Behind the lit badge on a toy's chest, something must hold the lamp and spread the badge's pull over the body shell. Distances are from the lamp's axis.

- The badge has two round pegs, 3.1 mm at the root, 6.2 mm to each side. They come through a slot in the shell, 15.8 mm wide and 3.6 mm high, and end 4.4 mm behind the shell's inner face.
- An 8 mm toothed ring, 0.95 mm deep, is pushed on each peg and must bear on a flat face.
- Lamp: 3 mm body, with a 3.8 mm flange 1 mm thick at its back. Its tip is 4.2 mm in front of the flange and should just reach into the badge, whose back is 4 mm in front of this part's rear face and is hollowed 3.8 mm deep round the axis.
- A screw tube passes 6 mm below the axis.
- The badge may be pulled with 90 N.
- Yearly need: 200,000.

A flat plate does both jobs. It has to bridge the 3.6 mm slot, so I make it 11 mm high, which leaves 3.7 mm bearing on the shell above and below. Its lower edge is 5.5 mm from the axis and clears the screw tube by 0.5 mm. At 20.4 mm long it backs the full width of both rings.

The thickness is 2 mm. With the shell's 2 mm pad that puts the rear face where the lamp needs it, and 2.4 mm of each peg stands out for its ring.

Two 3.3 mm holes pass the pegs with a little play. The middle hole is 3.15 mm, which centres the lamp and leaves room for a film of glue, while the flange stops on the rear face. All holes run straight through and widen by 0.3 mm all round at the front face, as a lead-in for the pegs, so the ABS moulding needs only core pins with a short cone at the foot. The corners are rounded to 4 mm.

The part in CadQuery (millimetres):

```python
"""Lamp holder. The origin is on the lamp's axis, in the front face, which lies on the shell; Z points to the rear."""

import cadquery as cq

STEM_D = 3
LOCK_D = 8
LENS_PEG = 6.2
HOLDER_T = 2
LAMP_D = 3
DRAFT = 1
LEAD = 0.3
GLUE_GAP = 0.15


def bore(body, spots, d, mouth=LEAD):
    """Through holes from the front face, with a lead-in at the mouth."""
    front = body.faces("<Z").workplane(origin=(0, 0, 0))
    return front.pushPoints(spots).cskHole(d, d + 2 * mouth, 90)


# also the badge's backing plate
outline = cq.Sketch().rect(2 * LENS_PEG + LOCK_D, 11).vertices().fillet(4).reset()
holder = cq.Workplane("XY").placeSketch(outline).extrude(HOLDER_T, taper=DRAFT)
holder = bore(holder, [(LENS_PEG, 0), (-LENS_PEG, 0)], STEM_D + 0.3)
holder = bore(holder, [(0, 0)], LAMP_D + GLUE_GAP)  # T-1 lamp

result = holder
```
